- Purpose: the fixed abutment of the screw that tensions a rubber track. The screw pushes the front axle's mounting plate forward along the hull.
- Datum: on the hull's outer face at axle height; x runs rearward from the axle in its middle setting, z outward.
- Plate: 12 mm thick, lying on the hull; rear edge at x = 130, moving ±14.
- Adjuster: M8 × 60 socket screw along x, turned from the rear.
- Hull wall: 5 mm sheet with 6.6 mm holes at x = 164, 15 mm above and below axle height, for M6 × 20 screws from inside.
- Push: 900 N, from 450 N in each run of the belt.
- Room: x = 144 to 258, and out to z = 38 at the belt's edge.
- Mud and water; 200 a year.

A 900 N push on a small block calls for nothing special: 6061 bar, milled, tapped and anodised.

The adjuster's height matters most. Its thread lies 8 mm off the wall, so the 8 mm screw spans z = 4 to 12 and its whole end meets the 12 mm plate. The low axis also keeps the tipping moment to 900 × 8 = 7.2 N m.

The block is 16 mm along the screw, which gives two diameters of M8 thread. It stands 17 mm out, so the M6 screws, which reach 15 mm past the wall, stay inside it. Its height of 46 mm puts 8 mm beyond each M6 hole's centre, and 8 mm of metal remain between those threads and the M8.

The block spans x = 156 to 172. Even with the plate fully back, at x = 144, there are 12 mm between them.

CAD program (OpenSCAD, mm):

```openscad
// Tension block. The origin lies on the hull's face in the block's middle, at x = 164 from the axle; the axes run as in the brief.

$fn = 96;

TENSION_HOLES = 15;
TENSION_X = 8;

width = 16;
length = 2 * (TENSION_HOLES + 8);
height = 17;
eps = 0.01;

// A box from z = 0, centred in x and y; r rounds its upright edges.
module block(x, y, z, r) {
    linear_extrude(z)
        offset(r = r)
            square([x - 2 * r, y - 2 * r], center = true);
}

difference() {
    block(width, length, height, r = 2);

    translate([0, 0, TENSION_X])
        rotate([0, 90, 0])
            cylinder(d = 8, h = width + 2 * eps, center = true);

    for (s = [-1, 1])
        translate([0, s * TENSION_HOLES, -eps])
            cylinder(d = 6, h = height + 2 * eps);
}
```
